On a robot's telescopic boom, the elbow's motor lies over the boom and needs a weatherproof cover, which also houses a small circuit board. Measure back from the head's rear face and up from the boom's top.

- Motor: 42 mm across, axis 43 up and 4 to the right of the boom's middle, reaching 151 back.
- Head: four M3 threads at 12 and 60 up, 46 either side.
- Energy chain: its bracket ends 194 back and 49 up, with a 34 × 13 mm duct, two tapping screws 26 either side, and a 42 × 20 × 2 rubber seal.
- Right side: a 64 × 74 lid, centred 161 back and 41 up, on four tapping screws at ±27 and ±32. It carries a 42 × 54 board, centred 160 back and 41 up.
- Left side: cable holes of 20 mm at 94 back, 24 up, and 10 mm at 22 back, 26 up.

The cover travels 200 mm along the boom with the head and must never touch it. It sees rain, and the chain's light pull. 100 a year.

A deep box with bosses inside and openings on four sides would need a costly mould, and 100 a year won't repay one. Sintered PA12 needs none and gives all the details at once.

The box is open toward the head, so it slides on over the motor. Four tabs 9 mm thick take the M3 screws outside the walls. The open edge is bedded in sealant all round, above all at the top: the head's face ends 78 up, and the wall there overhangs it by 1 mm. Its underside is 3 mm above the boom, and it clears that along the whole travel.

Walls are 2 mm. The rear one is 4, because the chain pulls there, and it has a recess 1.6 mm deep that squeezes the 2 mm seal by a fifth. Screws cut their threads in bosses 12 and 13 mm long. The window on the right is only 0.8 mm larger all round than the board, which leaves the lid a broad land to seal on.

The model, in build123d:

```python
"""Motor cover. X runs along the boom toward the head, whose rear face is at x = 668; Y runs to the left; Z runs up from the boom's axis, and the boom's top is at z = 40."""

from itertools import accumulate
from math import cos, radians, sin
from build123d import *

UP = (0, 0, 1)
LEFT = (1, 0, 0)
RIGHT = (-1, 0, 0)
AFT = (0, 1, 0)
AHEAD = (0, -1, 0)
PLUS_X, MINUS_X, PLUS_Y, MINUS_Y = LEFT, RIGHT, AFT, AHEAD
SIDES = (1, -1)
GROMMET_D, WIDE_GROMMET_D = 10, 20  # holes that pass a cable's plug
CLEAR = {3: 3.4, 4: 4.5, 5: 5.5, 6: 6.6, 8: 9, 10: 11}
TAPPING_CORE = 3.1  # for a tapping screw of 3.9 in nylon


def grid(xs, ys, zs):
    return [(x, y, z) for x in xs for y in ys for z in zs]


def both(*values):
    return [s * v for v in values for s in SIDES]


GASKET_GAP = 1.6
HEAD_BOARD = (42, 54)
BOOM = 80
HEAD_X = (668, 784)
MOTOR_COVER, MOTOR_COVER_Z, MOTOR_COVER_SCREWS, COVER_TAB = 474, (43, 119), grid([0], both(46), (52, 100)), 9
CHAIN_W = 40
CHAIN_H = 19
CHAIN_PITCH = 17
CHAIN_DUCT = (34, 13)
TROUGH_T = 3
CHAIN_TURNS = (0,) * 7 + (31.2,) * 6
CHAIN_RUN = 12
CHAIN_HEADINGS, CHAIN_SPANS = list(accumulate(CHAIN_TURNS)), [CHAIN_PITCH] * (len(CHAIN_TURNS) - 1) + [CHAIN_RUN * CHAIN_PITCH]
CHAIN_STEPS = [Vector(-cos(radians(a)), 0, sin(radians(a))) * span for a, span in zip(CHAIN_HEADINGS, CHAIN_SPANS)]
CHAIN_PINS = list(accumulate(CHAIN_STEPS, initial=Vector(MOTOR_COVER - CHAIN_PITCH - sum(step.X for step in CHAIN_STEPS), 0, BOOM / 2 + TROUGH_T + CHAIN_H / 2)))
CHAIN_END = CHAIN_PINS[-1].Z
CHAIN_SEAL = (42, 20)
COVER_WALL = 2
COVER_LID_AT = (507, -BOOM / 2, 81)
COVER_LID_SCREWS = grid(both(27), both(32), [0])
HEAD_BOARD_AT = (1, 0)
ON_TOP, BELOW = (Align.CENTER, Align.CENTER, Align.MIN), (Align.CENTER, Align.CENTER, Align.MAX)


def frame(origin, z=UP, x=None):
    return Plane(origin, x_dir=x, z_dir=z).location


def block(xs, ys, zs, mode=Mode.ADD):
    with Locations(tuple(sum(v) / 2 for v in (xs, ys, zs))):
        Box(*(abs(b - a) for a, b in (xs, ys, zs)), mode=mode)


def boss(points, out, d, height):
    with Locations(*(frame(p, out) for p in points)):
        Cylinder(d / 2, height, align=ON_TOP)


def holes(points, out, d, depth, lead_in=0):
    """Holes from points on a face whose outward direction is out."""
    with Locations(*(frame(p, out) for p in points)):
        Cylinder(d / 2, depth, align=BELOW, mode=Mode.SUBTRACT)
        if lead_in:
            Cone(d / 2, d / 2 + lead_in, lead_in, align=BELOW, mode=Mode.SUBTRACT)


def rounded(width, height, radius, at=(0, 0), plane=Plane.XY):
    with BuildSketch(plane) as sketch, Locations(at):
        RectangleRounded(width, height, radius)
    return sketch.sketch


def outline(corners, plane=Plane.XY):
    """A polygon; a corner's third number is its radius."""
    points = [c[:2] for c in corners]
    clockwise = sum(a[0] * b[1] - a[1] * b[0] for a, b in zip(points, points[1:] + points[:1])) < 0
    with BuildSketch(plane) as sketch:
        Polygon(*(points[::-1] if clockwise else points), align=None)
        for x, y, *radius in corners:
            if radius:
                fillet(sketch.vertices().sort_by_distance((x, y, 0))[0], radius[0])
    return sketch.sketch


COVER_CABLES = (((574, 64), WIDE_GROMMET_D), ((646, 66), GROMMET_D))  # the forearm's cable, and the side camera's
CHAIN_SCREWS = grid([MOTOR_COVER], both(CHAIN_W / 2 + 6), [CHAIN_END])

(z0, z1), x1, half, (lid_x, _, lid_z) = MOTOR_COVER_Z, HEAD_X[0], BOOM / 2, COVER_LID_AT
lid_screws = [(lid_x + x, -half, lid_z + z) for x, z, _ in COVER_LID_SCREWS]
with BuildPart() as part:
    extrude(outline([(MOTOR_COVER, z0), (x1, z0), (x1, z1), (MOTOR_COVER, z1, 2)], Plane.XZ), half, both=True)
    for _, y, z in MOTOR_COVER_SCREWS:
        block((x1 - COVER_TAB, x1), (y - 7 * (y > 0) - 5 * (y < 0), y + 5 * (y > 0) + 7 * (y < 0)), (z - 6, z + 6))
    block((MOTOR_COVER + 2 * COVER_WALL, x1), both(half - COVER_WALL), (z0 + COVER_WALL, z1 - COVER_WALL), Mode.SUBTRACT)
    holes([(x1, y, z) for _, y, z in MOTOR_COVER_SCREWS], PLUS_X, CLEAR[3], COVER_TAB)
    boss(CHAIN_SCREWS, PLUS_X, 10, 12)
    boss(lid_screws, PLUS_Y, 9, 13)
    extrude(rounded(*CHAIN_DUCT, 4, (0, CHAIN_END), Plane.YZ.offset(MOTOR_COVER)), 2 * COVER_WALL, mode=Mode.SUBTRACT)
    extrude(rounded(CHAIN_SEAL[0] + 1, CHAIN_SEAL[1] + 1, 3, (0, CHAIN_END), Plane.YZ.offset(MOTOR_COVER)), GASKET_GAP, mode=Mode.SUBTRACT)
    extrude(rounded(HEAD_BOARD[0] + 1.6, HEAD_BOARD[1] + 1.6, 3, (lid_x + HEAD_BOARD_AT[0], lid_z), Plane.XZ.offset(half)), -14, mode=Mode.SUBTRACT)
    holes(CHAIN_SCREWS, MINUS_X, TAPPING_CORE, 12)
    holes(lid_screws, MINUS_Y, TAPPING_CORE, 13)
    for (x, z), d in COVER_CABLES:
        holes([(x, half, z)], PLUS_Y, d, COVER_WALL)

result = part.part
```
